- Sets the preload of a reducer's two main ball bearings by filling the gap behind one outer ring. The gap differs from unit to unit, between 0.6 and 1.45 mm.
- Datum: a flat housing shoulder, at the bottom of a 118 mm bore.
- The bearing's outer ring is 118 mm outside and 108 mm inside, and presses flat on this part with the preload, the wheel's thrust of 3 kN and its tilting moment of 960 N m.
- Eighteen loose pins, 8 mm across on a 104 mm circle, end 0.1 mm below the shoulder's face and must not climb out.
- Inside it turn a carrier 98.5 mm across and a disc whose lobes sweep to 103.2 mm.
- Static, in grease. 3,000 a year.

One flat ring can do both jobs. Its 108 mm hole matches the bearing ring, and since the pins reach out to 112 mm across, it overlaps each of them by 2 mm. The outside is 117.6 mm, which drops into the 118 mm bore.

Thickness is the working dimension. The ring is nominally 1 mm and is ground on its faces to suit each unit's measured gap, so it starts as hardened spring-steel sheet that grinds cleanly and does not settle under load. The blanks must be cut from 1.6 mm sheet, not at the model's 1 mm: grinding only takes off, and a 1 mm blank would be too thin for every gap from 1 to 1.45 mm. At the widest gap, 1.6 mm leaves 0.15 mm to grind away.

Laser cutting fits 3,000 rings a year of this size: a blanking die for a 118 mm ring would have few parts to pay for it. Tumbling then removes the burrs, which would spoil the seating between shoulder and bearing.

The model, in CadQuery:

```python
"""Main spacer."""

import cadquery as cq

SEAT_D = 118  # main bearing seats
OUTER_RIB_D = 108
MAIN_SPACER_D, MAIN_SPACER_T = SEAT_D - 0.4, 1  # ground to suit, 0.6 to 1.45, to give the preload
outside = MAIN_SPACER_D
inside = OUTER_RIB_D
thickness = MAIN_SPACER_T

ring = cq.Workplane("XY").circle(outside / 2).circle(inside / 2).extrude(thickness)

result = ring
```
